The backup cell of a robot's encoders sits in a pocket in the side of the cast base and is changed every few years by a fitter with a hex key. Design the cover of that pocket. The pocket's mouth is 62 × 76 mm, centred on a milled face of 84 × 100 mm with four M4 threads at 73 × 89 mm. A 2 mm rubber gasket of the same outline lies between, and must be squeezed evenly enough for IP54. The cover sees dust, splashed coolant and an occasional knock. 300 robots a year take one each.

A flat plate is enough to close a flat face. It is laser cut from S235 sheet and painted, with no tooling and no bends.

The outline follows the milled face, 84 × 100 mm with 6 mm corners. That leaves 11 to 12 mm of land round the pocket for the gasket.

Thickness is the real choice. The screws stand only at the corners, up to 89 mm apart, and the plate must press the rubber between them. Stiffness grows with the cube of thickness, so 3 mm bows 3.4 times less than 2 mm.

The four holes are Ø4.5, which gives the M4 screws 0.25 mm of play all round. They lie 5.5 mm from the edges, outside the pocket, so a leak past a screw doesn't reach the cell.

The model, in CadQuery:

```python
"""Battery lid."""

import cadquery as cq

CLEAR = {3: 3.4, 4: 4.5, 5: 5.5, 6: 6.6, 8: 9, 10: 11, 12: 13.5}

HATCH_HALF = (42, 50)
HATCH_BOLTS = [(36.5, 44.5), (-36.5, 44.5), (-36.5, -44.5), (36.5, -44.5)]

LID_THICK = 3

result = (
    cq.Workplane("XY")
    .box(2 * HATCH_HALF[0], 2 * HATCH_HALF[1], LID_THICK, centered=(True, True, False))
    .edges("|Z")
    .fillet(6)
    .faces(">Z")
    .workplane(origin=(0, 0, LID_THICK))
    .pushPoints(HATCH_BOLTS)
    .hole(CLEAR[4])
)
```
